Stop a swinging arm from creeping along its shaft. The shaft is plain, 20 mm in diameter, and carries two brush arms on a sweeping robot; each arm needs one stop on its inboard side, so 400 a year.

Measured inboard from the face of the arm's bronze bush flange (34 mm across), leave 0.5 mm of play. The stop must go anywhere on the shaft, because we set that play at assembly, and it has to come off again for service. The shaft turns too, the opposite way to the arm, so with worn brushes the arm turns up to 49 degrees against the stop.

A knock on the brush pushes along the shaft with up to 300 N. A sloping sheet passes 48 mm from the shaft's axis. Rain and dust reach this place.

The stop has to be adjustable on a plain shaft, so it clamps by friction: a ring with one M6 set screw. I turn it from free-cutting bar, part it off, tap it across and zinc plate it.

The bore is 20.1 mm, so it slides along the shaft by hand. The outside is 36 mm, a little more than the bush's 34 mm flange, so the whole flange finds a face. It also leaves an 8 mm wall, enough for an 8 mm screw to end flush, with nothing standing out to catch. At 14 mm wide, the ring has 4 mm of metal on each side of the thread.

Tightened to 5 N m, the screw presses with about 5 / (0.2 × 0.006) = 4.2 kN. At a friction of 0.15 on both sides of the shaft that holds 1.2 kN, four times the load.

CAD program (FreeCAD, mm):

```python
"""Set collar. The shaft's axis is z; z = 0 is the inboard face, and the bush's flange lies 0.5 mm beyond the other face, z = 14."""

import FreeCAD as App
import Part
from FreeCAD import Vector

LEFT = Vector(1, 0, 0)
SHAFT_D = 20
COLLAR = (36, 14)

outside = Part.makeCylinder(COLLAR[0] / 2, COLLAR[1])
bore = Part.makeCylinder((SHAFT_D + 0.1) / 2, COLLAR[1] + 2, Vector(0, 0, -1))
collar = outside.cut(bore)

# a lead-in chamfer on each corner
edge = 0.5
collar = collar.makeChamfer(edge, [e for e in collar.Edges if isinstance(e.Curve, Part.Circle)])

# the screw's hole, through one wall only
hole = Part.makeCylinder(3, COLLAR[0] / 2 + 1, Vector(0, 0, COLLAR[1] / 2), LEFT)
collar = collar.cut(hole)

result = collar
Part.show(result)
```
